This link joins two crossed joints in a service robot's shoulder. Datum: the pitch gear's output face, on its axis.

The pitch gear has an 18 mm spigot, 2 mm high, six M4 threads on a 48 mm circle, and a 4 mm dowel hole midway between two of them, on the side away from the swing joint's seat.

The swing axis crosses the pitch axis squarely, 76 mm above the datum. That joint's 70 mm nose passes through the link. Its 90 mm flange seats 27 mm from the pitch axis, on the side facing it, with four M4 screws at 45 degrees on an 81 mm circle. The next link turns 9 mm beyond that seat.

A cover ring needs two M3 threads, 22 mm past the pitch axis and 28 mm to either side.

The arm loads the link with 55 N m in any direction, 72 at peak. It rides on the arm's drive, so keep it light. 200 a year.

Two faces at right angles, thin walls and 200 a year suit an investment casting. A356 is cast near to shape and heat treated, and then only seats, bores and holes are milled.

Both legs are 8 mm thick, which leaves 1 mm to the link that turns outside. The hard spot is the ring. Beside its 70 mm bore a 98 mm ring has only 28 mm of width. If it carried all the load there as a bare plate, the stress would be 55,000 / (28 x 8² / 6) = 184 MPa, close to the alloy's 190 MPa proof stress. At the 72 N m peak it would be 241 MPa, well past it.

So a 3 mm shell stands on the lower leg and ties it to the ring, sloping down toward its open end. It runs on up the ring as a rim, 8 mm high, just outside the joint's flange. I estimate about 85 MPa with both, and so 111 at peak, still to be tested.

The lower leg ends in a 41 mm radius round the gear's screws. Their heads sit inside the angle, within reach before the swing joint goes in.

The model, in build123d:

```python
"""Shoulder carrier. The origin lies on its outer corner; the brief's datum is at x = 35."""

import math
from collections import namedtuple
from build123d import *

UPPER_ARM = 330
PITCH = {2: 0.4, 2.5: 0.45, 3: 0.5, 4: 0.7, 5: 0.8, 6: 1, 8: 1.25, 10: 1.5}
CLEAR = {2: 2.4, 2.5: 2.9, 2.9: 3.3, 3: 3.4, 4: 4.5, 5: 5.5, 6: 6.6}
CAP_HEAD = {2: 3.8, 2.5: 4.5, 3: 5.5, 4: 7, 5: 8.5, 6: 10, 8: 13}
X, Y, Z = Vector(1, 0, 0), Vector(0, 1, 0), Vector(0, 0, 1)
CUT, KEEP = Mode.SUBTRACT, Mode.INTERSECT


class Joint(namedtuple("Joint", "gear ratio rated peak housing flange pcd screw output out_pcd out_screw out_count link gear_len pilot stator stack winding air rotor_bore holding")):
    nose = property(lambda j: j.link + 1)
    face = property(lambda j: j.nose + GEAR_FLANGE)
    seat = property(lambda j: j.face + MOTOR_FLANGE)
    stack_end = property(lambda j: j.gear_len + 1 + (j.winding + j.stack) / 2)
    brake = property(lambda j: j.gear_len + j.winding + 2)
    brake_d = property(lambda j: j.stator - 4)
    floor = property(lambda j: j.brake + BRAKE_LEN)
    back = property(lambda j: j.floor + REAR_WALL)
    board = property(lambda j: j.back + ENCODER_ROOM)
    tube_len = property(lambda j: SPIGOT_LEN + j.board + BOARD)
    mounts = property(lambda j: circle_of(j.pcd / 2, 4, 45))
    keepers = property(lambda j: circle_of(j.pcd / 2, 2))
    bolts = property(lambda j: circle_of(j.out_pcd / 2, j.out_count, 180 / j.out_count))
    pin = property(lambda j: (j.out_pcd / 2, 0))


LARGE = Joint(20, 160, 55, 72, 70, 90, 81, 4, 62, 48, 4, 6, 8, 33, 64, 60, 11, 19, 43, 33, 1)
MEDIUM = Joint(17, 120, 27, 47, 60, 80, 71, 3, 52, 40, 4, 4, 8, 29, 54, 50, 9, 16, 35, 26, 0.6)
SMALL = Joint(14, 100, 11, 24, 52, 70, 62, 3, 44, 32, 3, 4, 6, 26, 44, 40, 10, 15, 25.5, 17, 0.3)
GEAR_FLANGE = 7
MOTOR_FLANGE = 4
REAR_WALL = 6
ENCODER_ROOM = 6
SPIGOT = 18
SPIGOT_LEN = 2
BRAKE_LEN = 10
BOARD = 1.6
Link = namedtuple("Link", "thick wide hub hub_at hub_r ring ring_at cable_at shell_r shell")
SHOULDER_CARRIER = Link(8, 80, LARGE, 35, 41, LARGE, 76, None, 41, (46, 10, 56))
SHOULDER_CRANK = Link(8, 56, LARGE, 110, 32, MEDIUM, 44, 55, 35.5, (62, 16, 60))
ELBOW_CARRIER = Link(8, 50, MEDIUM, 35, 29, MEDIUM, 200, None, 29, (50, 70, 160))
ELBOW_CRANK = Link(8, 32, MEDIUM, 142, 27, SMALL, 44, 52, 31, (52, 24, 80))
WRIST_CARRIER = Link(6, 46, SMALL, 34, 24, SMALL, 70, None, 24, (42, 12, 40))
WRIST_CRANK = Link(6, 32, SMALL, 104, 23, SMALL, 41, 44, 31, (48, 12, 66))
LINK_WALL = 3
LINK_BLEND = 1.5
LINK_FLARE = 85
LINK_SKIM = 0.8
CABLE_HOLE = 10
CRANK_PAD, PAD_RUN_OUT, WIRE_GROOVE = 5, 24, 6  # a crank is thicker outside where it passes over its carrier
RIM_OUT, RIM_HIGH, RIM_RUN_OUT = 3.5, 8, (-10, 14)
RING_SCREW_Y = -22
RING_SCREW_Z = 28
UPPER_SCREW_Z, FORE_SCREW_Z = -225, (-121, -137)
Bore = namedtuple("Bore", "at along d depth thread", defaults=(0,))


def circle_of(r, count, first=0):
    return [(r * math.cos(a), r * math.sin(a)) for a in (math.radians(first + 360 * k / count) for k in range(count))]


def polar(r, angle):
    return circle_of(r, 1, angle)[0]


def block(xs, ys, zs):
    return Solid.make_box(*(abs(b - a) for a, b in (xs, ys, zs)), Plane((min(xs), min(ys), min(zs))))


def peg(at, along, d, length):
    return Solid.make_cylinder(d / 2, length, Plane(at, z_dir=along))


def slab(xs, ys, zs, mode=Mode.ADD):
    add(block(xs, ys, zs), mode=mode)


def rods(spots, along, d, length, mode=Mode.ADD):
    add([peg(at, along, d, length) for at in spots], mode=mode)


def drilled(spots, along, d, depth):
    return [Bore(Vector(at), along, d, depth) for at in spots]


def tapped(spots, along, size, length, blind=False):
    return [Bore(Vector(at), along, size, length + blind * math.ceil(3 * PITCH[size]), length) for at in spots]


def drill(holes):
    add([peg(h.at, h.along, h.d, h.thread or h.depth) for h in holes], mode=CUT)
    if cores := [peg(h.at, h.along, h.d - PITCH[h.d], h.depth) for h in holes if 0 < h.thread < h.depth]:
        add(cores, mode=CUT)


Leg = namedtuple("Leg", "plane at r bore joint")


def ring_radius(k):
    return k.ring.flange / 2 + 0.5 + RIM_OUT * (k is SHOULDER_CARRIER)


def legs(k):
    """A link's foot and back."""
    hub, hoop = Leg(Plane.XY, k.hub_at, k.hub_r, SPIGOT, k.hub), Leg(Plane((0, 0, 0), x_dir=Z, z_dir=X), k.ring_at, ring_radius(k), k.ring.housing, k.ring)
    return (hoop, hub) if k.cable_at else (hub, hoop)


def leg_outline(k, at, r, inset=0):
    """Along x from the corner: as wide as the back, then widening straight into a round end. With inset, the room inside such a wall."""
    start, heel, r = (k.thick + LINK_SKIM) * bool(inset), Vector(max(k.thick + 3, at - LINK_FLARE), k.wide / 2 - inset), r - inset
    way = heel - Vector(at, 0)
    x, y = polar(r, math.degrees(math.atan2(way.Y, way.X) - math.acos(r / way.length)))
    with BuildSketch(mode=Mode.PRIVATE) as leg:
        with BuildLine():
            Polyline((at + x, y), heel, (start, heel.Y), (start, -heel.Y), (heel.X, -heel.Y), (at + x, -y))
            ThreePointArc((at + x, y), (at + r, 0), (at + x, -y))
        make_face()
        if inset:
            fillet(leg.vertices().group_by(Axis.X)[0], LINK_BLEND + 0.5)
    return leg.sketch


def link_room(k):
    foot, back = legs(k)
    with BuildPart(mode=Mode.PRIVATE) as room:
        extrude(foot.plane.offset(k.thick) * leg_outline(k, foot.at, k.shell_r, LINK_WALL), back.at + back.r + 40, dir=foot.plane.z_dir)
        fillet(room.faces().sort_by(Axis((0, 0, 0), foot.plane.z_dir))[0].edges(), LINK_BLEND)
    return room.part


def link_rim(k, seat_d):
    back, top, (full, end) = legs(k)[1], k.thick + RIM_HIGH, (k.ring_at + z for z in RIM_RUN_OUT)
    with BuildPart(mode=Mode.PRIVATE) as rim:
        extrude(back.plane * leg_outline(k, back.at, back.r), top, dir=X)
        with BuildSketch(Plane.XZ):
            Polygon((0, 0), (top, 0), (top, full), (k.thick, end), (0, end), align=None)
        extrude(amount=seat_d, both=True, mode=KEEP)
        slab((0, top), (-seat_d / 2, seat_d / 2), (back.at, end), CUT)
    return rim.part


def pad_recesses(k):
    """Room in a crank's pad for the wires, their bush and the screws' heads."""
    hole = k.hub_at - k.cable_at
    return [block((hole, k.hub_at), (-WIRE_GROOVE / 2, WIRE_GROOVE / 2), (0, -CRANK_PAD)), peg((hole, 0, 0), -Z, CABLE_HOLE + 3, CRANK_PAD), peg((k.hub_at, 0, 0), -Z, SPIGOT + 2, CRANK_PAD),
            *(peg((k.hub_at + x, y, 0), -Z, CAP_HEAD[k.hub.out_screw] + 1.5, CRANK_PAD) for x, y in k.hub.bolts)]


def hub_holes(k):
    holes = drilled([(k.hub_at + x, y, 0) for x, y in k.hub.bolts], Z, CLEAR[k.hub.out_screw], k.thick)
    holes += drilled([(k.hub_at + k.hub.pin[0], 0, k.thick)], -Z, k.hub.out_screw, k.thick + CRANK_PAD * bool(k.cable_at))
    if k is SHOULDER_CARRIER:
        holes += tapped([(k.hub_at - RING_SCREW_Y, s * RING_SCREW_Z, 0) for s in (1, -1)], Z, 3, k.thick)
    return holes + (drilled([(k.hub_at - k.cable_at, 0, 0)], Z, CABLE_HOLE, k.thick + LINK_SKIM) if k.cable_at else [])


def bush_seat(k):
    return drilled([(k.hub_at - k.cable_at, 0, k.thick)], Z, CABLE_HOLE + 3, LINK_SKIM) if k.cable_at else []


def ring_holes(k):
    return tapped([(0, y, k.ring_at + z) for y, z in k.ring.mounts], X, k.ring.screw, k.thick, blind=bool(k.cable_at))


def cover_seats(k, s):
    """Where the covers bear on a link's edge, on the side s of y."""
    mid, half = k.thick / 2, s * k.wide / 2
    return {SHOULDER_CRANK: [(mid, s * ring_radius(k), k.ring_at)] if s < 0 else [],
            ELBOW_CARRIER: [(k.hub_at, s * k.hub_r, mid), (mid, half, k.ring_at - UPPER_ARM - UPPER_SCREW_Z)],
            ELBOW_CRANK: [(k.hub_at + z, half, mid) for z in FORE_SCREW_Z],
            WRIST_CARRIER: [(k.hub_at, s * k.hub_r, mid)],
            WRIST_CRANK: [(mid, s * ring_radius(k), k.ring_at)]}.get(k, [])


def edge_holes(k):
    return [h for s in (1, -1) for h in tapped(cover_seats(k, s), Y * -s, 3, 6, blind=True)]


def link_body(k):
    (foot, back), (reach, low, high) = legs(k), k.shell
    across, along, seat_d = foot.plane.x_dir, back.plane.x_dir, back.joint.flange + 3
    side_view = lambda *points: Face(Wire.make_polygon([across * u + along * v for u, v in points]))
    with BuildPart() as casting:
        extrude(foot.plane * leg_outline(k, foot.at, k.shell_r), high, dir=along)
        extrude(side_view((0, 0), (reach, 0), (reach, low), (k.thick, high), (0, high)), 50, both=True, mode=KEEP)
        if k is SHOULDER_CARRIER:
            add(link_rim(k, seat_d))
        rods([along * back.at], across, seat_d, reach, CUT)
        extrude(foot.plane * leg_outline(k, foot.at, foot.r), k.thick, dir=along)
        extrude(back.plane * leg_outline(k, back.at, back.r), k.thick, dir=across)
        add(link_room(k), mode=CUT)
        if k.cable_at:
            full = back.at - k.cable_at
            extrude(leg_outline(k, back.at, back.r), CRANK_PAD, dir=-Z)
            extrude(side_view((0, 0), (0, full - PAD_RUN_OUT), (-CRANK_PAD, full), (-CRANK_PAD, 0)), 50, both=True, mode=CUT)
            add(pad_recesses(k), mode=CUT)
    return casting.part


k = SHOULDER_CARRIER

with BuildPart() as link:
    add(link_body(k))
    for leg in legs(k):
        rods([leg.plane.x_dir * leg.at], leg.plane.z_dir, leg.bore, k.thick, CUT)
    drill(hub_holes(k) + ring_holes(k) + edge_holes(k) + bush_seat(k))

result = link.part
```
